- Three motor leads of a robot's leg drive pass through a slot in a metal cover. This part keeps them off the metal.
- Slot: 16.7 x 20.2 mm, corner radius 5.3, through an aluminium cover 6 mm thick at its rim and 3 mm toward its middle. Between the two, a lip 3 mm wide stands 1.5 mm above the rim's inner face, and the slot cuts through it. Datum: the slot's centre and the rim's inner face.
- Leads: AWG12 with silicone insulation, side by side at 4.8 mm pitch along the slot's longer side.
- Nothing may stand out beyond the rim's 6 mm: inside, the drive's housing is screwed against the rim and a rotor turns, and a cap lies outside.
- The leads carry 36 A and get warm; the leg shakes in use.
- Needed: 40 a year.

Soft silicone insulation would chafe on the edge of a metal slot, so the slot gets an insulating sleeve. PA12 does not conduct. At 40 a year, powder printing makes the rounded shape without a mould.

The outside is 16.3 × 19.8 mm with 5.1 mm corners, which leaves 0.2 mm all round. That gap is filled with silicone, so the sleeve neither rattles nor works loose, and it needs no snap or flange. With a 0.9 mm wall the opening is 14.5 × 18 mm. Three leads at 4.8 mm pitch take about 14.4 mm of the 18. The height is 5.6 mm, 0.4 mm less than the rim's 6 mm, and the sleeve is set 0.2 mm back at both ends. The cover's lip stands past the sleeve, but its cut edges lie 1.1 mm behind the sides of the opening, so leads that run straight through don't touch it.

Powder printing holds about ±0.3 mm, so the sleeve comes out at most 20.1 mm long for a slot of 20.2 mm, and 5.9 mm high. With only 0.1 mm of room all round and in height, it could come out 20.3 mm long and 6.2 mm high. Hard plastic edges chafe soft insulation too, so the edges of the opening are rounded to 0.5 mm at both ends.

CAD program (build123d, mm):

```python
"""Lead grommet. Lines the slot in the cover, set in silicone so that it doesn't rattle.

The origin is on the drive's axis: the slot's centre lies 75.25 mm out, at 30 degrees from x toward y.
The rim's inner face is z = -42, and the cap lies toward -z.
"""

from build123d import *

BIG_PHASE_ANGLE = 30
LEAD_R = 79
LEAD_HALF = 9
GROMMET_WALL = 0.9  # leaves 0.2 all round in the slot, as printing holds 0.3 either way
PANCAKE_RIM = -42
PANCAKE_BACK = -48
HERE = Location()
CUT = Mode.SUBTRACT


def outline(*corners):
    """A face through corners (u, v) or (u, v, radius)."""
    turn = sum(a[0] * b[1] - a[1] * b[0] for a, b in zip(corners, corners[1:] + corners[:1]))
    with BuildSketch() as sketch:
        Polygon(*[c[:2] for c in (corners if turn > 0 else corners[::-1])], align=None)
        for u, v, radius in (c for c in corners if len(c) > 2 and c[2]):
            fillet(sketch.vertices().sort_by_distance((u, v, 0))[0], radius)
    return sketch.sketch


def oblong(u0, u1, v0, v1, radius=0):
    return outline((u0, v0, radius), (u1, v0, radius), (u1, v1, radius), (u0, v1, radius))


def slab(face, axis, start, end, mode=Mode.ADD, at=HERE):
    """Extrudes a face along "x" (drawn in y, z), "y" (x, z) or "z" (x, y)."""
    low, high = sorted((start, end))
    plane = Plane(at * {"x": Plane.YZ.offset(low), "y": Plane.XZ.offset(-high), "z": Plane.XY.offset(low)}[axis].location)
    extrude(plane * face, high - low, dir=plane.z_dir, mode=mode)


def lead_way(start, end, more=0, mode=CUT):
    """A slot for the phase leads, which pass outside the rotor."""
    slab(oblong(LEAD_R - 11 - more, LEAD_R + 3.5 + more, -LEAD_HALF - more, LEAD_HALF + more, 4.2 + more), "z", start, end, mode, Rot(0, 0, BIG_PHASE_ANGLE))


with BuildPart() as part:
    lead_way(PANCAKE_BACK + 0.2, PANCAKE_RIM - 0.2, GROMMET_WALL, Mode.ADD)
    lead_way(PANCAKE_BACK, PANCAKE_RIM)
    # Both ends of the opening are rounded, so that they don't chafe the leads
    fillet([edge for face in part.faces().filter_by(Axis.Z) for edge in face.inner_wires()[0].edges()], 0.5)

result = part.part
```
